Background: a furnace's cooling blower stands on two steel channels on the shop floor. One of these parts at each end ties them into a stand.
- The channels are 140 mm high and 273 mm long, with 6 mm walls. They stand back to back, 144 mm apart, with their flanges outward.
- The blower's feet are bolted to the upper flanges, 216 mm apart across the stand. A spanner must reach the nuts under those flanges.
- The blower weighs 29 kg and runs at 2800 rpm.
- The blower's frame lies on the channels' top, so nothing may rise above 140 mm from the floor.
- Dry shop air.
- Quantity: 50 a year.

Two loose channels could lean or drift apart, and the blower's feet would no longer match their holes. A plate across each end keeps them upright and 144 mm apart, and makes the stand a closed rectangle seen from above.

The plate is 144 × 140 mm, laser-cut from S235. It uses the channels' full height, so its welds run from floor to top and resist sideways racking better than a low strip would. It ends level with the top and stays clear of the blower's frame. Because it lies between the channels' backs, the nuts under the outer flanges stay open to a spanner.

Strength isn't in question. If the blower's whole weight pushed sideways on one plate, the shear would be 29 × 9.81 / (140 × 6.35) = 0.3 MPa. I choose 6.35 mm because it is close to the channels' 6 mm wall, so both sides of the weld heat alike. It is painted with the stand.

CAD program (FreeCAD, mm):

```python
"""Blower stand web, drawn lying flat: x runs from one channel's back to the other's, y up from the floor, z through the plate."""

import FreeCAD as App
import Part
from FreeCAD import Vector

T6 = 6.35
STAND_H = 140
STAND_Y = (14, 158)

result = Part.makeBox(STAND_Y[1] - STAND_Y[0], STAND_H, T6)
Part.show(result)
```
